Twelve modular breakers, 216 mm in all, clip side by side onto this rail inside a distribution enclosure.
- Section to EN 60715 TH35-7.5: 35 mm over the lips, 27 mm trough, 7.5 mm high, 1 mm thick.
- Seats, measured from the rail's middle: ribs 24 mm long across the rail, at 0 and ±102 mm.
- Fixing points at ±102 mm, for 3.9 mm tapping screws with heads 7.4 mm wide and 3.2 mm high. They sit in moulded plastic, so their spacing varies a little.
- Devices must be able to sit over the screws.
- Posts at both ends leave 221.9 mm of length.
- Load: 20 N of devices, and a 100 N push toward the wall as one is clipped on.
- Dry indoor air; 120,000 a year.

The standard settles the section, which is constant along the length. At 120,000 a year that suits galvanised strip, punched flat, roll formed and cut off.

A length of 220 mm carries the 216 mm of devices with 2 mm over at each end and still passes between the posts.

The two holes are slots, 7 × 4.5 mm, lengthwise in the trough. They give a 3.9 mm screw about 1.5 mm each way for the spacing of the moulded seats, and the 7.4 mm head still bridges the slot's width. Heads end 4.2 mm above the rail's back, below the lips at 7.5 mm, so devices slide over them.

Midway between two seats the 100 N push bends the rail by 100 × 102 / 4 = 2,550 N mm. With a section modulus of about 66 mm³, the rounded bends allowed for, that is 39 MPa, far below the steel's yield.

The part in build123d (millimetres):

```python
"""Rail."""

from build123d import *

RAIL_W, RAIL_H, RAIL_TROUGH, RAIL_T, RAIL_R = 35, 7.5, 27, 1, 0.8
RAIL_L, RAIL_SCREW_X, RAIL_SLOT_L, RAIL_SLOT_W = 220, 102, 7, 4.5

lip, web = RAIL_W / 2, RAIL_TROUGH / 2
outer, inner = ((web, 0), (web - RAIL_T, RAIL_H)), ((web, RAIL_H - RAIL_T), (web - RAIL_T, RAIL_T))
with BuildPart() as rail:
    with BuildSketch(Plane.YZ) as section:
        Polygon((0, 0), outer[0], inner[0], (lip, RAIL_H - RAIL_T), (lip, RAIL_H), outer[1], inner[1], (0, RAIL_T), align=None)
        for corners, radius in ((outer, RAIL_R + RAIL_T), (inner, RAIL_R)):
            fillet([section.vertices().sort_by_distance(corner)[0] for corner in corners], radius)
        mirror(about=Plane.YZ)
    extrude(amount=RAIL_L / 2, both=True)
    with BuildSketch():
        with GridLocations(2 * RAIL_SCREW_X, 0, 2, 1):
            SlotOverall(RAIL_SLOT_L, RAIL_SLOT_W)
    extrude(amount=RAIL_T, mode=Mode.SUBTRACT)

result = rail.part
```
